An aileron on a drone's wing is a slim hollow wedge. This part is its flat underside, to which hinges and control horn are fixed.

Datum: the trailing edge, at the middle of the panel's span.

- The wing panel is 690 mm wide; its fixed skin ends 64 mm forward. The hinge line is 62 mm forward, and the aileron swings 20° each way.
- Hinge leaves, 20 mm wide, are glued on at 90 and 270 mm to each side.
- The horn stands 32 mm inboard, on two 2.2 mm screws 10.5 mm apart, 37 mm forward. The screws bite in a block inside.
- Ribs, a front spar and a rear strip are glued to the inner face.
- Air load is 10 N; the pushrod, 24 mm below the skin, pulls up to 20 N in flight and 50 N if the servo stalls.
- Left and right ailerons are needed, six skins a year.

The skin is a rectangle of 0.5 mm phenolic laminate, 686 × 60 mm, laser-cut. Ribs, spar and strip inside keep the wedge's shape, but its stiffness against twist comes from the closed box that both skins form with the spar and the strip. So the sheet carries shear along the span besides spreading the hinge and horn loads, and it must be glued to spar and strip over their whole length.

A chord of 60 mm puts the front edge 2 mm behind the hinge line and 4 mm behind the fixed skin. The span leaves 2 mm free at each end of the panel.

Two 2.4 mm holes clear the horn's screws. The thread bites in the block behind, not in half a millimetre of sheet, so the rod load passes into the aileron's frame.

The horn is off centre, which would normally make a left and a right part. A flat sheet can be turned over, so one cut file serves both ailerons.

CAD program (FreeCAD, mm):

```python
"""Aileron lower skin. The horn sits toward -x, which is inboard."""

import FreeCAD as App
import Part
from FreeCAD import Vector

SIDES = (-1, 1)
SKIN = 0.5
HINGE_GAP = 4
LEAD_EXIT = (32, 38)
HORN_Y = -24
HORN_SCREW_PITCH = 10.5
HORN_SCREW_HOLE = 2.4
PANEL_SPAN = 690
AILERON_HINGE_Y = 62
AILERON_SPAN = PANEL_SPAN - 4
AILERON_HORN_X = -LEAD_EXIT[0]
AILERON_NOSE = AILERON_HINGE_Y - HINGE_GAP / 2


def holes(d, spots):
    return [Part.makeCylinder(d / 2, SKIN + 2, Vector(x, y, -1)) for x, y in spots]


def horn_screws(x=0):
    return [(x + s * HORN_SCREW_PITCH / 2, HORN_Y - 1) for s in SIDES]


skin = Part.makeBox(AILERON_SPAN, AILERON_NOSE, SKIN, Vector(-AILERON_SPAN / 2, 0, 0))
skin = skin.cut(holes(HORN_SCREW_HOLE, [(x, AILERON_HINGE_Y + y) for x, y in horn_screws(AILERON_HORN_X)]))

result = skin
Part.show(result)
```
